A quadcopter's front arm is a channel, open below, and it needs a piece that closes it and stands the aircraft on the ground. Measure x from the arm's hinge axis and z from the finished underside, in mm; the floor is at z −38.5.

The arm's lower edge is at z 1.0. It is 10.2 wide outside and 8.0 inside, and ends in a 19 round pod at x 86. Its pilots for 1.7 screws are at x 23 and 66.5, starting at z 2.6. A third, at x 82.3, also has to hold a light board, 0.8 thick, whose underside is at z 0.2. A lens fills the outer 140° of the pod's rim. The hinge's collar reaches x 5. The motor above needs air.

Folded, the body's shoulder stands beside the arm from z −13.5 down. It comes within 3 of the centre line at x 72 and 5 at x 88, on either hand.

Landing load: 7 N at the foot, upward or sideways. Make 100,000 a year.

The body's shoulder decides the shape. Above z −13.5 there is room for a broad hollow base, 11 mm deep from x 70.5 to 89. Below that only a slim leg near x 88.6 passes, so it tapers from 9.8 to 5.8 mm wide.

The leg is hollow with 1.1 mm walls, cored from above. A sideways 7 N bends it most just under the base: 7 × 27.5 = 193 N·mm, about 4.4 MPa in a round tube of that size. ABS carries this easily, and injection moulding makes plate, base and leg in one piece.

The plate is 1 mm thick. Two short lips enter the arm's channel and keep the long edges in line. Screw heads sink into recesses with raised cups behind them. The third screw goes up through the base and clamps the light board to the pod. Curved windows and two slots let the motor's air through, and the rim is cut away for the lens.

The model, in CadQuery:

```python
"""Leg cover."""

import math
import cadquery as cq

DRAFT = 1.0
PIN_DRAFT = 0.6
CLEAR_D = 1.9
RECESS_D = 3.6
CUP_D = 5.7
SIDES = (1, -1)
ARM_L = 86
FRONT_Z, REAR_Z = 38.5, 11                       # undersides of the arms
ARM_W = 10.2
ARM_WALL = 1.1
COVER_T, COVER_START = 1.0, 5.6
POD_D = 19.0
POD_BORE = 16.6
COVER_VENT = (6.3, 8.1, 35, 110)
ARM_VENT = (57, 62.5, 0.7, 2.2)                  # two slots in the cover
COVER_SCREWS = [(23, 0), (66.5, 0)]
COVER_SEAT, COVER_CUP = 1.6, 2.6
LIP_FROM = 28
LIP_TO = 50
LENS_ARC = 140
FOOT_START, FOOT_W, FOOT_H = ARM_L - 15.5, 9.4, REAR_Z
LEG_X, LEG_TOP, LEG_TIP, LEG_H = ARM_L + 2.6, 9.8, 5.8, FRONT_Z
LIGHT_X = ARM_L - 3.7
LIGHT_T = 0.8
LIGHT_Z = COVER_T - LIGHT_T                      # the LED stands level with the lens
LEG_SEAT, LEG_WEB = LIGHT_Z - 1.1, 3             # one screw holds leg and light board to the pod
LEG_BASE_END = (ARM_L + 3, ARM_L + 1)            # outer end of the hollow foot: at its top, at its sole


def tan(angle):
    return math.tan(math.radians(angle))


def polar(r, angle):
    return r * math.cos(math.radians(angle)), r * math.sin(math.radians(angle))


def boss(places, d, z0, z1, taper=PIN_DRAFT):
    """Round drafted bosses: d holds at z0 and narrows toward z1."""
    h = abs(z1 - z0)
    points = cq.Workplane(origin=(0, 0, z0)).pushPoints(places)
    if not taper:
        return points.circle(d / 2).extrude(z1 - z0)
    way = cq.Vector(0, 0, math.copysign(1, z1 - z0))
    cone = cq.Solid.makeCone(d / 2, d / 2 - h * tan(taper), h, cq.Vector(0, 0, 0), way)
    return points.eachpoint(lambda loc: cone.moved(loc))


def sector(r0, r1, arc, heading=0):
    """Part of a ring around the pod's axis, as thick as the cover."""
    a, b = heading - arc / 2, heading + arc / 2
    return (
        cq.Workplane(origin=(ARM_L, 0, 0))
        .moveTo(*polar(r1, a))
        .threePointArc(polar(r1, heading), polar(r1, b))
        .lineTo(*polar(r0, b))
        .threePointArc(polar(r0, heading), polar(r0, a))
        .close()
        .extrude(COVER_T)
    )


def section(x0, x1, width, r, z, grow=0.0):
    """A rounded rectangle centred on the x axis at height z, offset outward by grow."""
    return (
        cq.Sketch()
        .rect(x1 - x0 + 2 * grow, width + 2 * grow)
        .vertices()
        .fillet(r + grow)
        .moved(cq.Location(cq.Vector((x0 + x1) / 2, 0, z)))
    )


CHANNEL_W = ARM_W - 2 * ARM_WALL
POD, LEG_SCREW = [(ARM_L, 0)], [(LIGHT_X, 0)]


def foot(grow=0.0, top=0.0):
    end_top, end_sole = LEG_BASE_END
    return cq.Workplane().placeSketch(
        section(FOOT_START, end_top, FOOT_W, 4, top, grow),
        section(FOOT_START + 0.5, end_sole, FOOT_W - 1, 3.5, -FOOT_H - grow, grow),
    ).loft(ruled=True)


def leg(grow=0.0, top=0.0):
    return cq.Workplane().placeSketch(
        *[
            section(LEG_X - w / 2, LEG_X + w / 2, w, 0.36 * w, z, grow)
            for w, z in ((LEG_TOP, top), (LEG_TIP, -LEG_H - grow))
        ]
    ).loft(ruled=True)


def make_leg_cover():
    """Closes the arm from below; a screw through its hollow foot clamps the light board to the pod."""
    cover = (
        cq.Workplane(origin=((COVER_START + ARM_L) / 2, 0, COVER_T))
        .rect(ARM_L - COVER_START, ARM_W)
        .extrude(-COVER_T, taper=3)
        .union(boss(POD, POD_D, COVER_T, 0, 3))
        .cut(sector(POD_BORE / 2, 11, LENS_ARC + 2))
    )

    cover = (
        cover.union(foot())
        .union(leg())
        .cut(foot(-ARM_WALL, COVER_T))
        .cut(leg(-ARM_WALL, COVER_T))
    )

    web_h = LIGHT_Z + FOOT_H - 0.5
    spread = 2 * web_h * tan(PIN_DRAFT)
    web = (
        cq.Workplane(origin=(LIGHT_X, 0, LIGHT_Z - web_h))
        .rect(LEG_WEB + spread, FOOT_W - 1.8 + spread)
        .extrude(web_h, taper=PIN_DRAFT)
    )
    cover = (
        cover.union(boss(LEG_SCREW, CUP_D - 0.2, LIGHT_Z, -FOOT_H + 0.5, -PIN_DRAFT))
        .union(web)
        .cut(boss(LEG_SCREW, RECESS_D - 0.1, LEG_SEAT, -FOOT_H, -PIN_DRAFT))
        .cut(boss(LEG_SCREW, CLEAR_D, LEG_SEAT, LIGHT_Z, 0))
    )

    cover = (
        cover.union(boss(COVER_SCREWS, CUP_D, COVER_T, COVER_CUP, 3))
        .cut(boss(COVER_SCREWS, RECESS_D, 0, COVER_SEAT, DRAFT))
        .cut(boss(COVER_SCREWS, CLEAR_D, 0, COVER_CUP, 0))
    )

    # Two curved windows, one on each side of the motor's foot.
    r0, r1, arc, heading = COVER_VENT
    for s in SIDES:
        cover = cover.cut(sector(r0, r1, arc, s * heading))

    x0, x1, y0, y1 = ARM_VENT
    slots = (
        cq.Workplane()
        .pushPoints([((x0 + x1) / 2, s * (y0 + y1) / 2) for s in SIDES])
        .rect(x1 - x0, y1 - y0)
        .extrude(COVER_T)
        .edges("|Z")
        .fillet(0.5)
    )
    lips = (
        cq.Workplane(origin=(0, 0, COVER_T))
        .pushPoints([((LIP_FROM + LIP_TO) / 2, s * (CHANNEL_W / 2 - 0.6)) for s in SIDES])
        .rect(LIP_TO - LIP_FROM, 1)
        .extrude(1, taper=2)
    )
    return cover.cut(slots).union(lips)


result = make_leg_cover()
```
